At the front of a drone's spray lance, this piece carries a cross bar with the nozzles and feeds it with liquid at 3 bar. The datum is the bar's axis, level and square to the lance. The bar is 16 mm across, with a 6 mm inlet in the side that faces back. The lance is a tube of 18 mm outside and 16 mm inside diameter that ends 22 mm behind the datum, with a 4.1 mm cross hole, parallel to the bar, 10 mm from its end. An 8 mm hose runs inside it and ends in a G1/8 male fitting, 13.8 mm across and with 6 mm of thread. A push-in port on the flow meter grips the hose's rear end. Knocks reach 40 N. The hose must be replaceable. Crop chemicals pass through, and 100 are needed a year.

Nearly everything here is round about the lance's axis, so the head is turned from 6061 bar, 26 mm across and 55 mm long, and then drilled across in a jig.

The rear socket is 18.1 mm in bore and 20 mm deep, and leaves about 4 mm of wall. Two M4 screws in that wall enter the lance's cross hole. With them out and the hose released from the flow meter, the head draws forward and brings the fitting and hose along, so the lance stays on the aircraft.

The G1/8 thread starts at the socket's floor, and a 6 mm passage leads on to the bar. The bar's seat is 16.1 mm and goes right through; the 0.1 mm is for adhesive, which both holds and seals. In front of it, 5 mm of metal takes the knocks. Anodising covers the inside too, because the liquid touches it.

The model, in build123d:

```python
"""Lance head. The origin is on the nozzle bar's axis; z runs forward. With its two screws out and the hose's rear end released, it draws off the lance with the hose."""

import math
from build123d import *

PITCH = {3: 0.5, 4: 0.7, 5: 0.8, 6: 1}
G18, G18_PITCH = 9.73, 0.907  # ISO 228 G1/8
LEG_D = 18
NOSE_D, NOSE_BACK, NOSE_FRONT, NOSE_SOCKET = 26, 22, 13, 20
BAR_D = 16
PASSAGE = 6
UP = (Align.CENTER, Align.CENTER, Align.MIN)


def outline(corners, plane=Plane.XY):
    """A flat face through corners (x, y), or (x, y, radius) where one is rounded."""
    points, edges, ends = [Vector(c[0], c[1]) for c in corners], [], []
    for k, corner in enumerate(corners):
        here = points[k]
        back, on = (points[k - 1] - here).normalized(), (points[(k + 1) % len(points)] - here).normalized()
        half = math.radians(back.get_angle(on)) / 2
        radius = corner[2] if len(corner) > 2 else 0
        reach = radius / math.tan(half)
        ends.append((here + back * reach, here + (back + on).normalized() * (radius / math.sin(half) - radius) if radius else None, here + on * reach))
    for (start, middle, end), following in zip(ends, ends[1:] + ends[:1]):
        if middle is not None:
            edges.append(Edge.make_three_point_arc(start, middle, end))
        if (following[0] - end).length > 1e-6:
            edges.append(Edge.make_line(end, following[0]))
    return plane * Face(Wire(edges))


def turned(corners, mode=Mode.ADD):
    """Revolves a half section (r, z) about z."""
    revolve(outline(corners, Plane.XZ), Axis.Z, mode=mode)


def rod(at, way, d, length, mode=Mode.ADD):
    with Locations(Plane(at, z_dir=way)):
        Cylinder(d / 2, length, align=UP, mode=mode)


def hole(at, way, d, depth):
    rod(at, way, d, depth, Mode.SUBTRACT)


def tapped(at, way, d, thread, depth, pitch=None):
    """A blind tapped hole: the thread at its major diameter, then the core drill and its point."""
    core = round(d - (pitch or PITCH[d]), 1) / 2
    hole(at, way, d, thread)
    revolve(outline([(0, 0), (core, 0), (core, depth), (0, depth + core * math.tan(math.radians(20)))], Plane(at, z_dir=way) * Rot(90, 0, 0)), Axis(at, way), mode=Mode.SUBTRACT)


PORT_TAP, PORT_DRILL = 8, 11

socket, body, end = (LEG_D + 0.1) / 2, NOSE_D / 2, -NOSE_BACK - NOSE_SOCKET
with BuildPart() as head:
    turned([(0, -NOSE_BACK), (socket, -NOSE_BACK), (socket, end + 0.5), (socket + 0.5, end), (body - 2, end), (body, end + 2), (body, NOSE_FRONT - 2), (body - 2, NOSE_FRONT), (0, NOSE_FRONT)])
    tapped((0, 0, -NOSE_BACK), (0, 0, 1), G18, PORT_TAP, PORT_DRILL, G18_PITCH)
    hole((0, 0, 0), (0, 0, -1), PASSAGE, NOSE_BACK)
    hole((-NOSE_D, 0, 0), (1, 0, 0), BAR_D + 0.1, 2 * NOSE_D)
    hole((-NOSE_D, 0, end + NOSE_SOCKET / 2), (1, 0, 0), 4, 2 * NOSE_D)

result = head.part
```
